On the front of a panelboard's live bus stack lies an earthed steel clamp, 44 mm wide and 740 mm long. A part is needed between clamp and stack that also holds down the inner ends of the blanking pieces beside it.

Measured in millimetres, x from the centreline and z from the mounting pan:
- the stack ends at z 109 in two ribs, 4 wide at the root, 3.7 at the tip and 768 long, at x ±14;
- seven M8 bolts pass through on the centreline, 114.3 apart;
- the blanking pieces' tongues reach in to x 30, between z 104 and 107, and must not lift out;
- the front bar's live edge is at x 32, z 91, behind an insulating fin that ends at x 42 and fills z 100 to 104;
- earthed metal must stay 25.4 from live metal through air;
- a short circuit presses the ribs forward with 25 N per mm of length.

Quantity: 2,000 a year.

The clamp is only 44 mm wide, so it can't reach the tongues, which end 30 mm from the centreline. A sheet 84 mm wide laps them by 12 mm and leaves 2 mm above them.

Widening the steel clamp instead would bring earth too close. From the bar's edge round the fin to steel at x 42 is 14 + 4 + 5 = 23 mm, and 25.4 is required. The lip must therefore insulate, and I choose glass-polyester laminate.

It is 1.5 mm thick and 768 mm long, the same as the ribs. Squeezed between ribs and clamp, it sees about 25 / (2 x 3.7) = 3.4 MPa from the fault, so thickness isn't critical. Seven 9 mm holes pass the M8 bolts. A flat outline with round holes is routed from sheet, and 2,000 a year doesn't call for a mould.

The part in OpenSCAD (millimetres):

```openscad
// Front sheet. Its back is at z = 0 here and lies on the ribs, 109 from the pan.
// Y runs along the stack from the middle bolt; BUS_Z and BOLT_ZS are heights in the cabinet.

$fn = 96;

LAMINATE = 1.5;
CLEAR_M8 = 9;
POLE = 38.1;
BUS_Z = 810;
RIB_L = 768;
FIN_W = 84;
BOLTS = 7;
BOLT_PITCH = 3 * POLE;
BOLT_ZS = [for (k = [0 : BOLTS - 1]) BUS_Z + (k - floor(BOLTS / 2)) * BOLT_PITCH];
eps = 0.01;

module spots(places, d) {
    for (p = places)
        translate(p)
            circle(d = d);
}

module bolt_spots(d) {
    spots([for (z = BOLT_ZS) [0, z - BUS_Z]], d);
}

linear_extrude(LAMINATE)
    difference() {
        square([FIN_W, RIB_L], center = true);
        bolt_spots(CLEAR_M8);
    }
```
